Once a drone's battery pack is filled, this piece closes it permanently and also holds it in the craft. The ABS tray below has its rim at z 23.8 (floor z 0, x from the craft's centre, nose −x), 22.8 mm wide with 0.9 mm walls, narrowing at 30° ahead of x −6.5 to a front at x −12.6 and ending in a round tail at x 37.6; the cell's top is at z 22.9 and may swell to the rim, and a bulkhead at x −6.85 has a 5.6 mm wide notch whose leads reach z 15.9. The craft has a deck at z 25 and two upright spring leaves with 0.9 mm round front edges at x −9.7, y ±11, from which they slant back and outward at 22° to the slide. They must let go at no more than 10 N. Production is 100,000 a year.

Permanent closure on an ABS tray suggests an ultrasonic weld, so the lid is ABS too. It is a 1 mm plate, which leaves 0.2 mm under the deck. A skirt 0.7 mm deep locates it inside the walls, and the gap beside the skirt takes the weld's melt. The middle stays flat and leaves the cell its room to swell.

A flat plate would spread the weld's energy over the whole 0.9 mm rim and melt unevenly. So an energy director, a ridge 0.3 mm high and 0.35 mm wide at its base, runs under the plate, over the middle of the tray's rim. The model shows the lid as moulded, before the ridge melts away. It stops for the middle 9 mm of the front, where the tray is open for the battery's contacts.

The front corners grow out into barbs. Their crests stand at y ±11.4, inside the tray's width, and overlap the resting leaves by 0.85 mm. Both flanks lie at 30° to the slide. The front ones are steeper than the leaves' 22° and stay clear of them, so it is the front corners of the crests that spread the leaves on the way in; the rear ones let a firm pull release them. I expect about 8 N, to be tested. The rear flanks keep a 0.2 mm preload, which draws the pack home and centres it.

A tongue reaches down to z 16.9 and shuts the bulkhead's notch above the leads.

The model, in build123d:

```python
"""Battery lid. As it is moulded, with the ridge that melts away in welding."""

import math
from build123d import *

DRAFT = 0.6
LEAN = math.tan(math.radians(DRAFT))
WALL = 1.0
CELL_SIZE = (37, 20.5, 9)
TAPE = 0.1
SWELL = 0.9
CASE_FRONT = -12.7
CASE_HALF = 11.5
CASE_Z = 12.9
CASE_WALL = 0.9
CASE_TAIL, CASE_CORNER, TAPER_X, TAPER_ANGLE = 37.7, 35.4, -6.5, 30  # the tray's round tail, and its nose, which tapers to find the bay
CELL_Z = CASE_Z + CASE_WALL + TAPE
CASE_TOP = CELL_Z + CELL_SIZE[2] + SWELL
LID_TOP = CASE_TOP + WALL
LID_SKIRT_X, LID_SKIRT_IN, LID_SKIRT_DEEP = -6.2, 1.1, 0.7  # the lid's skirt
RIDGE_HIGH, RIDGE_BASE = 0.3, 0.35  # the lid's energy director
LATCH_TIP = (-9.7, 11)
LATCH_THICK = 0.9
BARB_CATCH, BARB_ANGLE, BARB_LAND, LATCH_PRELOAD = 0.85, 30, 0.2, 0.2  # the leaves are drawn as moulded, and so reach into the barbs by their preload
SOCKET_SIZE = (4.2, 9, 5)
PIN_PITCH = 4
SOCKET_X = CASE_FRONT + CASE_WALL + 0.2 + SOCKET_SIZE[0] / 2
BULKHEAD_X = SOCKET_X + SOCKET_SIZE[0] / 2 + 0.1 + CASE_WALL / 2
CELL_LEAD_D = 1.2


def rib(at, size, z0, z1):
    """A rectangular rib or pocket with draft: size at z1, wider at z0."""
    more = 2 * LEAN * abs(z1 - z0)
    return Solid.make_loft([Wire.make_rect(size[0] + m, size[1] + m, Plane((*at, z))) for z, m in ((z0, more), (z1, 0))], ruled=True)


def tray_plan(z, depth):
    """The tray's plan at one height, depth inside its widest: a tapered nose, straight sides and a round tail."""
    half, front, angle = CASE_HALF - depth, CASE_FRONT + depth, math.radians(TAPER_ANGLE)
    shoulder = TAPER_X + depth * math.tan(angle / 2)
    side = [(CASE_CORNER - 0.7 * depth, half), (shoulder, half), (front, half - (shoulder - front) * math.tan(angle))]
    with BuildLine() as plan:
        sides = Polyline(*side, *[(x, -y) for x, y in side[::-1]])
        ThreePointArc(sides @ 1, (CASE_TAIL - depth, 0), sides @ 0)
    return plan.wire().translate((0, 0, z))


def tray(*rows):
    """A solid through plans of the tray; rows are height and depth."""
    return Solid.make_loft([tray_plan(*row) for row in rows], ruled=True)


def barbs():
    """The lid's front corners. The latches press on their rear flanks, and so draw the pack home and centre it."""
    (x, y), r, slope = LATCH_TIP, LATCH_THICK / 2, math.radians(BARB_ANGLE)
    touch, crest = Vector(x, y) - Vector(math.sin(slope), math.cos(slope)) * (r - LATCH_PRELOAD), y - r + BARB_CATCH
    flank = lambda v: (touch.X - (v - touch.Y) / math.tan(slope), v)
    land, front = flank(crest)[0] - BARB_LAND, CASE_FRONT + 0.1
    side = [flank(crest - 1.7), flank(crest), (land, crest), (front, crest - (land - front) * math.tan(slope))]
    with BuildPart() as ears:
        with BuildSketch(Plane.XY.offset(CASE_TOP)):
            Polygon(*side, *[(u, -v) for u, v in side[::-1]], align=None)
        extrude(amount=WALL)
    return ears.part


def lid_plate():
    """The lid with its barbs, the skirt that locates it in the case, and a tongue that shuts the bulkhead's notch over the leads."""
    with BuildPart() as lid:
        add(tray((CASE_TOP - LID_SKIRT_DEEP, LID_SKIRT_IN + 0.1), (CASE_TOP + 0.2, LID_SKIRT_IN - 0.03)))
        add(tray((CASE_TOP - 1, LID_SKIRT_IN + WALL), (CASE_TOP + 0.3, LID_SKIRT_IN + WALL + 0.1)), mode=Mode.SUBTRACT)
        split(bisect_by=Plane.YZ.offset(LID_SKIRT_X))
        add(tray((CASE_TOP, 0.1), (LID_TOP, 0.11)))
        add(barbs())
        add(rib((BULKHEAD_X, 0), (CASE_WALL, PIN_PITCH + CELL_LEAD_D), CASE_TOP + 0.2, CELL_Z + 3))
    return lid.part


def weld_ridge():
    """The energy director under the lid, over the middle of the case's rim. It stops where the case is open for the contacts."""
    middle, tip = 0.1 + CASE_WALL / 2, CASE_TOP - RIDGE_HIGH
    with BuildPart() as ridge:
        add(tray((tip, middle - 0.02), (CASE_TOP, middle - RIDGE_BASE / 2)))
        add(tray((tip, middle + 0.02), (CASE_TOP, middle + RIDGE_BASE / 2)), mode=Mode.SUBTRACT)
        add(rib((CASE_FRONT, 0), (3, SOCKET_SIZE[1]), CASE_TOP + 1, tip - 1), mode=Mode.SUBTRACT)
    return ridge.part


with BuildPart() as lid:
    add(lid_plate())
    add(weld_ridge())

result = lid.part
```
